A spring-applied brake holds a motor shaft. This part is pressed by springs against a friction disc, and pulled off it by an electromagnet. Datum: shaft axis.
- Magnet face: inner pole from diameter 52 to 70, coil to 102, outer pole to 140. The part must carry the inner pole's flux without choking it.
- Travel: 0.3 mm along the axis.
- Six springs, 11.5 mm in diameter, on radius 60 at 15° and every 60° on; together 1,390 N, 1,480 N when released.
- Friction disc on the other side, bearing between diameters 84 and 112. Its drag on this part reaches 31 N m.
- Three fixed sleeves, diameter 10, on radius 62 at 45, 165 and 290°, guide the part and keep it from turning.
- A hub 48 mm across turns through the middle.
- Leads pass outside diameter 145.
- Dry, closed housing. 3,000 a year.

The plate must be magnetic, flat and hard enough to rub: C45, laser-cut and ground on both faces, then degreased, since oil would cost friction.

Flux sets the thickness. The inner pole faces the plate from 53 to 70 mm diameter, 1,640 mm². That flux runs outward through a ring at radius 35, and 2π × 35 × 7.6 mm gives 1,670 mm². A thinner plate would saturate there first.

The outside matches the magnet's 140 mm. The 53 mm bore clears the hub by 2.5 mm. Three slots, 10.3 mm wide and open to the rim, slide on the sleeves with 0.15 mm a side. They end at radius 56.9, just outside the friction ring. If one sleeve took all the drag, it would press on the slot's side with 31 / 0.062 = 500 N.

The model, in CadQuery:

```python
"""Armature."""

import cadquery as cq

BRAKE_D = 140
PILLAR_R = 62
PILLAR_ANGLES = (45, 165, 290)
PILLAR_D = 10
PLATE_T = 7.6
ARMATURE_BORE = 53

armature = (
    cq.Workplane("XY")
    .circle(BRAKE_D / 2)
    .circle(ARMATURE_BORE / 2)
    .extrude(PLATE_T)
)

slot = (
    cq.Workplane("XY")
    .center(PILLAR_R + 10, 0)
    .slot2D(20 + PILLAR_D + 0.3, PILLAR_D + 0.3)
    .extrude(PLATE_T)
)
for a in PILLAR_ANGLES:
    armature = armature.cut(slot.rotate((0, 0, 0), (0, 0, 1), a))

result = armature
```
